Behind the lid of our laser cutter, a cross member has to carry the lid's three hinges. It spans the 1,560 mm between two steel side walls and is welded to them. A 1.5 mm steel sheet with 5.5 mm holes for the hinge screws lies on top of it, and the hinges sit on that.

Each hinge has two M5 countersunk screws, which come down from above. Measured from mid span, they are at x = ±15, ±605 and ±635, all on one line. Nobody can reach the underside once the hood is welded, and the hinges must be replaceable.

With the lid open, its gas springs outweigh it and pull the hinges upward with 890 N in all. With the lid shut they pull forward with 1,200 N, but the sheet, 146 mm wide, takes that. The lid should not visibly shift.

Space: 28 mm front to back, 50 mm high. The hood is powder-coated after welding. We build 300 machines a year.

A long, narrow beam that is loaded vertically wants its depth upright. I use rectangular S235 tube, 20 wide and 40 high with a 3 mm wall, sawn to 1,560 mm, welded in and coated with the hood.

With 297 N on each hinge, the tube alone sees about 73 MPa at its middle holes and moves about 3.3 mm at mid span. The sheet welded on top reduces that. A 20 x 20 tube of the same wall has a sixth of the stiffness and would move about 21 mm.

The screws need threads that work from one side. The wall alone would give M5 fewer than four turns, so the top has six 7 mm holes for rivet nuts, at the hinge screws' positions. Each is countersunk 0.5 mm, which lets the nut's head sit flush under the sheet. The 3 mm wall suits the nuts' grip. The nuts are set before the sheet is welded on, because they can't pass its 5.5 mm holes. Their threads are plugged during coating.

CAD program (CadQuery, mm):

```python
"""Bridge tube."""

import cadquery as cq

WIDTH = 1960
SHOULDER = 200
HINGE_XS = (-620, 0, 620)
HINGE_HOLE = (15, 18)
HINGE_SCREWS = [(x + side * HINGE_HOLE[0], 0) for x in HINGE_XS for side in (-1, 1)]
LID_TUBE = 20
BRIDGE_TUBE_H = 40
RIVET_NUT = {4: (6, 10), 5: (7, 11), 6: (9, 13)}  # shank, length as set
RIVET_NUT_HEAD = 0.5


def box_tube(length, width, height, wall=2):
    outside = (
        cq.Workplane("YZ")
        .rect(width, height)
        .extrude(length / 2, both=True)
        .edges("|X")
        .fillet(1.5 * wall)
    )
    inside = (
        cq.Workplane("YZ")
        .rect(width - 2 * wall, height - 2 * wall)
        .extrude(length / 2, both=True)
        .edges("|X")
        .fillet(wall / 2)
    )
    return outside.cut(inside)


def rivet_nut_seats(tube, d, spots):
    """Lightly countersunk holes through the tube wall under the top face."""
    shank = RIVET_NUT[d][0]
    return (
        tube.faces(">Z")
        .workplane(origin=(0, 0, 0))
        .pushPoints(spots)
        .cskHole(shank, shank + 2 * RIVET_NUT_HEAD, 90, depth=BRIDGE_TUBE_H / 2)
    )


def make_bridge_tube():
    tube = box_tube(WIDTH - 2 * SHOULDER, LID_TUBE, BRIDGE_TUBE_H, 3)
    return rivet_nut_seats(tube, 5, HINGE_SCREWS)


result = make_bridge_tube()
```
